On top of a mower's chassis this part closes a blind well, 20 mm across, in which a spring-loaded plunger slides. Heights count from the chassis face, z = 0. The acetal plunger's stem tapers upward from 12.1 mm at a 13.9 mm step, which rests at z -6; the stem must be guided, and the step stopped at z = 0 against a pull of 100 N; the plunger's return spring, 17 mm outside, pushes on the underside, two 4.2 mm thread-forming screws stand 20 mm either side of the axis, and an O-ring of 1.5 mm cord lies in a groove 1.15 mm deep that reaches 27.6 mm in diameter. A rubber boot with a 24.6 mm cuff must hold on above z 3, a 15 mm spring begins at z 13, rain and grit surround it all, and 80,000 a year are needed.

One piece has to guide, stop, seal and hold the boot. Acetal slides dry, though on the plunger's own acetal it wears and squeaks more than on an unlike plastic; that is bearable here, as the plunger slides only when the mower's shell is lifted. At this volume moulding gives all the shapes at once.

- **Flange:** 3 mm thick. A 29 mm disc covers the seal's groove, and two ears reach the screws, which carry 50 N each. Seated flat, it squeezes the cord by 0.35 mm, or 23%.
- **Guide:** a sleeve 10 mm high with a 12.3 mm bore that opens slightly upward. It ends 3 mm below the bending spring.
- **Boot seat:** a separate collar, 26 mm across and 9 mm high, stretches the cuff by about 5%.
- **Gap between them:** it keeps both rings near 2.4 mm thick. A solid block would sink and pull the bore out of round.

CAD program (build123d, mm):

```python
"""Post cap."""

import math
from build123d import *

DRAFT = 1
MID = (3.3, 4.6, 8.6)
POST_SCREW = 20
CUT = Mode.SUBTRACT


def outline(points, radius=0, grow=0, plane=Plane.XY):
    """A sketch of straights and corner radii, grown outward by grow. A point's third number is its own radius."""
    area = sum(a[0] * b[1] - a[1] * b[0] for a, b in zip(points, [*points[1:], points[0]]))
    points, ends = list(points if area > 0 else reversed(points)), []
    for before, point, after in zip([points[-1], *points], points, [*points[1:], points[0]]):
        here = Vector(point[:2])
        come, go = (here - Vector(before[:2])).normalized(), (Vector(after[:2]) - here).normalized()
        turn = math.atan2(come.cross(go).Z, come.dot(go))
        out = Vector(come.Y + go.Y, -come.X - go.X).normalized()
        here += out * grow / math.cos(turn / 2)
        r = point[2] if len(point) > 2 else radius
        if r and abs(turn) > 1e-3:
            r = max(r + grow * math.copysign(1, turn), 0.3)
            reach = r * math.tan(abs(turn) / 2)
            ends.append((here - come * reach, here - out * math.copysign(r / math.cos(turn / 2) - r, turn), here + go * reach))
        else:
            ends.append((here,))
    with BuildSketch() as sketch:
        with BuildLine():
            for corner, following in zip(ends, [*ends[1:], ends[0]]):
                if len(corner) == 3:
                    ThreePointArc(*corner)
                Line(corner[-1], following[0])
        make_face()
    return plane * sketch.face()


def profile(points, radius=0):
    """A half section (r, z) to revolve about z."""
    return outline(points, radius, plane=Plane.XZ)


def peg(x, y, root, tip, d, draft=DRAFT, plane=Plane.XY):
    """A round post from root to tip, d across at its tip."""
    long = abs(tip - root)
    base = Plane(plane.from_local_coords((x, y, root)), plane.x_dir, plane.z_dir * math.copysign(1, tip - root))
    if not draft:
        return Solid.make_cylinder(d / 2, long, base)
    return Solid.make_cone(d / 2 + long * math.tan(math.radians(draft)), d / 2, long, base)


with BuildPart() as cap:
    with BuildSketch():
        SlotCenterToCenter(2 * POST_SCREW, 11, rotation=90)
        Circle(14.5)
    extrude(amount=3)
    revolve(profile([(6.2, 0), (13, 0), (13, 3), (12.9, 8.5), (12.4, 9), (10.6, 9), (10.5, 3), (8.7, 3), (8.6, 10), (6.3, 10)]), Axis.Z)
    with Locations((0, POST_SCREW), (0, -POST_SCREW)):
        Hole(MID[1] / 2)
    add(peg(0, 0, 10, 0, 12.3, 0.5), mode=CUT)

result = cap.part
```
